Our balancing machine turns the rotor with a flat belt, which also runs round an idler pulley. This part carries that pulley; it does not rotate itself. We build 100 machines a year with one each.

Distances are from the right face of an upright steel plate, 20 mm thick. The part sits in a slot 10.2 mm wide through that plate. For each type of rotor one person moves it along the slot and fixes it again.

The pulley is 38 mm across and 30 mm wide, and begins at 16 mm. Flush in its ends sit two bearings, 12 x 28 x 8 mm, with inner rings 17.1 mm outside and a sleeve between them. Outside the pulley follow a 1 mm shim, then a 62 mm disc that keeps the belt on. The disc is 2 mm thick, and an M6 x 12 screw holds it to the part's end.

The belt's two strands are set to 490 N together. If one takes it all, half a turn of wrap loads the pulley's middle with 2 × 490 = 980 N. The pulley must not rock.

The axle overhangs from a slot, so a broad, firmly clamped flange matters more than a thick shaft. It is turned from C45. The flange is 28 mm across and leaves at least 6.9 mm on each side of the slot. Flats of 24 mm let a spanner hold it while an M10 nut behind the plate is tightened to 20 N m. Under the nut lies a 20 mm washer, 2 mm thick, as the nut alone would dent the slot's edges.

That gives 20 / (0.2 × 0.010) = 10 kN. The flange tips only beyond about 10 kN × 12 mm = 120 N m, and the belt makes 980 × 31 mm ≈ 30 N m. The 7.7 mm thread relief carries the clamping force at 10,000 / 46.6 mm² ≈ 215 MPa.

A 17 mm shoulder, 1 mm high, touches the inner ring alone and keeps the flange off the turning pulley. The bearing seat, 11.99 mm across, sees 980 × 15 / 169 mm³ ≈ 87 MPa. It is 31.1 mm long: pulley, shim and 0.1 mm of float, so that the disc, screwed to the axle's end, does not pinch the bearings.

CAD program (CadQuery, mm):

```python
"""Idler axle."""

import cadquery as cq

PITCH = 1.5
RELIEF = 2.3  # DIN 76: by so much a thread relief is under the diameter
B6001 = (12, 28, 8, 17.1)
DRIVE_T = 20
GUIDE_W = 30
GUIDE_U = 36
COLLAR, THREAD = GUIDE_U - DRIVE_T, DRIVE_T + 13
AXLE_SHIM, AXLE_FLANGE_D, AXLE_FLATS = (12.3, 17, 1), 28, 24
AXLE_SEAT = GUIDE_W + AXLE_SHIM[2] + 0.1  # the disc is screwed to its end, and leaves the bearings 0.1 of float

# z = 0 is the inner bearing's face. The nut behind the plate draws its flange down with 20 N m, so that the belt does not rock it.
_, shoulder, step = AXLE_SHIM
axle = (
    cq.Workplane("XY", origin=(0, 0, -COLLAR - THREAD))
    .circle(10 / 2).extrude(THREAD - 2 * PITCH)
    .faces(">Z").workplane().circle((10 - RELIEF) / 2).extrude(2 * PITCH)
    .faces(">Z").workplane().circle(AXLE_FLANGE_D / 2).extrude(COLLAR - step)
    .faces(">Z").workplane().circle(shoulder / 2).extrude(step)
    .faces(">Z").workplane().circle((B6001[0] - 0.01) / 2).extrude(AXLE_SEAT)
    .faces("<Z").edges().chamfer(0.7 * PITCH)
    .faces(">Z").edges().chamfer(0.5)
    .faces(">Z").workplane().hole(6, 13)
)

# Two flats for a spanner
flats = (
    cq.Workplane("XY", origin=(0, 0, -COLLAR))
    .pushPoints([(-AXLE_FLATS * 3 / 4, 0), (AXLE_FLATS * 3 / 4, 0)])
    .rect(AXLE_FLATS / 2, 2 * AXLE_FLATS)
    .extrude(COLLAR)
)

result = axle.cut(flats)
```
